A welding robot of about 150 kg stands on this plate, which rests on four feet anchored to a workshop floor. Datum: the robot's vertical axis, x across the plate, y along it.
- Robot base: 370 mm square flange with corners of 30 mm radius, four M16 screws on a 304 mm square, two 12 mm dowels at (165, −118) and (−165, 118). It needs a flat seat.
- Feet: M20 studs at x ±240, y ±450, each with a nut below and a 72 mm round cap above.
- A motor hangs in the base at (78, 0). Its screws, on a 90 mm circle, are driven from under the plate.
- Overturning moment when the arm hits its stop: about 5 kN m, any direction.
- Floor space: 750 × 1,250 mm.
- The mill takes nothing over 600 mm; people handle and walk round the plate.
- 100 a year.

The feet set the size: 640 × 1,130 mm leaves 80 and 115 mm outside the studs, enough for the caps. I take 25 mm S235 plate, laser-cut. With the arm stretched lengthways, a pair of feet takes 5,000 / 0.9 = 5.6 kN, 265 mm from the base's edge. Over 640 mm of width that is 22 MPa. With the arm stretched crossways, a pair takes 5,000 / 0.48 = 10.4 kN, and each end of the plate is twisted by 2.5 kN m: 3 × 2,500,000 / (640 × 25²) = 19 MPa of shear, which counts as 32 MPa of tension. The steel yields at 225 MPa. The thickness also gives the M16 screws 21 mm of thread, so no nuts are needed underneath.

Rolled plate isn't flat enough for the base, and this one won't fit the mill. Only a 374 mm square is ground, 0.3 mm deep, which leaves 2 mm round the flange. No wheel can grind sharp corners: these are 30 mm round, like the flange's, as a 60 mm cup wheel leaves them. Threads, dowel holes and the 22 mm stud holes are made in a jig. A 130 mm opening at (78, 0) lets a driver reach the motor's screws. Both rims are bevelled 0.5 mm for hands. So are the opening's two edges, as hands reach through it. They are bevelled after the grinding, which would take 0.3 mm off the upper bevel. The plate weighs nearly 140 kg, so it is lifted by eye bolts in the M16 threads, not by hand.

The part in CadQuery (millimetres):

```python
"""Floor plate."""

import cadquery as cq

EDGE_BREAK = 0.5  # on the plate's two outer rims and the opening's two edges, where a hand meets them
CLEAR = {3: 3.4, 4: 4.5, 5: 5.5, 6: 6.6, 8: 9, 10: 11, 12: 13.5, 16: 18, 20: 22}  # ISO 273, medium

PLATE_X = 640
PLATE_Y = 1130
PLATE_T = 25
PLATE_CORNER = 5
PAD_SQUARE, PAD_CORNER, PAD_DEPTH = 374, 30, 0.3  # ground flat under the base; a 60 mm cup wheel leaves the corners round
BASE_BOLT_THREAD = 16
BASE_DOWEL = 12
BASE_DOWELS_AT = [(165, -118), (-165, 118)]
PLATE_FACE = cq.Workplane("XY", origin=(0, 0, PLATE_T))
FOOT_THREAD = 20
MODULE = 1.5
PINION_TEETH = 24
WHEEL_TEETH = 80
WAIST_MOTOR_X = MODULE * (PINION_TEETH + WHEEL_TEETH) / 2
SERVICE_HOLE = (130, [(WAIST_MOTOR_X, 0)])  # in the floor plate, for the screws of the waist motor

pad = cq.Sketch().rect(PAD_SQUARE, PAD_SQUARE).vertices().fillet(PAD_CORNER).reset()

floor_plate = (
    cq.Workplane("XY")
    .box(PLATE_X, PLATE_Y, PLATE_T, centered=(True, True, False))
    .edges("|Z")
    .fillet(PLATE_CORNER)
    .faces("<Z or >Z")
    .edges()
    .chamfer(EDGE_BREAK)
    .copyWorkplane(PLATE_FACE)
    .pushPoints(SERVICE_HOLE[1])
    .hole(SERVICE_HOLE[0])
    .copyWorkplane(PLATE_FACE)
    .placeSketch(pad)
    .cutBlind(-PAD_DEPTH)
    .copyWorkplane(PLATE_FACE)
    .rarray(480, 900, 2, 2)
    .hole(CLEAR[FOOT_THREAD])
    .copyWorkplane(PLATE_FACE)
    .rarray(304, 304, 2, 2)
    .hole(BASE_BOLT_THREAD)
    .copyWorkplane(PLATE_FACE)
    .pushPoints(BASE_DOWELS_AT)
    .hole(BASE_DOWEL)
    .edges("%CIRCLE")
    .edges(cq.selectors.RadiusNthSelector(-1))
    .chamfer(EDGE_BREAK)  # the opening, after grinding
)

result = floor_plate
```
